What we need is the hinge end for a drone's swing-out boom, 200 a year.

Put the datum on the hinge's axis, with the boom upright. The boom itself is a 16 x 1 mm aluminium tube, with a 3.1 mm cross hole parallel to the hinge, 10 mm from its lower end. A 3 x 16 mm rivet goes there.

The part sits in a step 8 mm deep, with an M5 hinge bolt through it. The step has an upright wall 6.5 mm inboard of the bolt and a floor 6.5 mm below it, with a 3.2 mm radius between them. The floor ends 12 mm outboard of the bolt. The wall and the back of the step end 9 mm above the bolt. The boom rests against the wall when it is up. Swung out 90 degrees, it rests on the floor.

Out level it carries up to 3.6 N m in flight. The bolt squeezes the part to give friction. Dust and fertiliser are all around.

One end is round to fill a tube and the other is a flat blade, so I turn the part from 6061 bar and mill the blade from both sides.

The blade is 8 mm thick, to fill the step, and 13 mm wide, so its flat sides meet the wall and the floor 6.5 mm from the pivot. Its lower end is rounded and stops 6.2 mm below the pivot. It therefore passes the step's 3.2 mm corner radius and clears the floor by 0.3 mm when upright.

The blade widens to the 16 mm collar through a 3.2 mm fillet that starts 12.3 mm from the pivot. The floor ends at 12 mm, so only the flat side touches it. At that edge the bending stress is 3,600 / 225 mm³ = 16 MPa.

A 2 mm collar stops the tube. Above it a 13.9 mm plug, 20 mm long, fills the tube's 14 mm bore, with the rivet hole halfway up. The pivot hole is 5.1 mm. Hard anodising resists wear.

The part in OpenSCAD (millimetres):

```openscad
// Boom knuckle.

$fn = 96;
eps = 0.01;

SEAT_PLAY = 0.1;
RIVET_HOLE = 3.1;
FILLET = 3.2;
BOOM_D = 16;
BOOM_WALL = 1;
BOOM_PIVOT = 5.1;
KNUCKLE_HALF = 6.5;
KNUCKLE_T = 8;
KNUCKLE_NECK = 15.5;
KNUCKLE_COLLAR = 2;
KNUCKLE_SPIGOT = 20;

KNUCKLE_SEAT = KNUCKLE_NECK + KNUCKLE_COLLAR;
KNUCKLE_PLUG = BOOM_D - 2 * BOOM_WALL - SEAT_PLAY;
KNUCKLE_TOP = KNUCKLE_SEAT + KNUCKLE_SPIGOT;
low = 0.3 - KNUCKLE_HALF;
KNUCKLE_PROFILE = [
    [KNUCKLE_PLUG - 1, KNUCKLE_TOP],
    [KNUCKLE_PLUG, KNUCKLE_TOP - 0.5],
    [KNUCKLE_PLUG, KNUCKLE_SEAT],
    [BOOM_D, KNUCKLE_SEAT],
    [BOOM_D, low - eps]
];

// Revolves [diameter, z] about the z axis.
module turned(profile) {
    rotate_extrude()
        polygon([
            [0, profile[0][1]],
            for (p = profile) [p[0] / 2, p[1]],
            [0, profile[len(profile) - 1][1]]
        ]);
}

// A cross hole along y through something of that size that stands on the z axis.
module across(d, z, size) {
    translate([0, 0, z])
        rotate([90, 0, 0])
            cylinder(d = d, h = size + 2 * eps, center = true);
}

// The flat tongue, with a rounded end and fillets under the collar.
module tongue_outline() {
    corner = KNUCKLE_HALF - 0.1;
    offset(r = -FILLET) offset(delta = FILLET) {
        hull() {
            for (side = [-1, 1])
                translate([side * (KNUCKLE_HALF - corner), low + corner])
                    circle(r = corner);
            translate([-KNUCKLE_HALF, KNUCKLE_NECK])
                square([2 * KNUCKLE_HALF, KNUCKLE_COLLAR]);
        }
        translate([-BOOM_D, KNUCKLE_NECK])
            square([2 * BOOM_D, KNUCKLE_COLLAR]);
    }
}

module knuckle() {
    difference() {
        intersection() {
            turned(KNUCKLE_PROFILE);
            union() {
                rotate([90, 0, 0])
                    linear_extrude(height = KNUCKLE_T, center = true)
                        tongue_outline();
                // collar and spigot stay round
                translate([-BOOM_D, -BOOM_D, KNUCKLE_NECK])
                    cube([2 * BOOM_D, 2 * BOOM_D, KNUCKLE_TOP - KNUCKLE_NECK + 1]);
            }
        }
        across(BOOM_PIVOT, 0, KNUCKLE_T);
        across(RIVET_HOLE, KNUCKLE_SEAT + KNUCKLE_SPIGOT / 2, KNUCKLE_PLUG);
    }
}

knuckle();
```
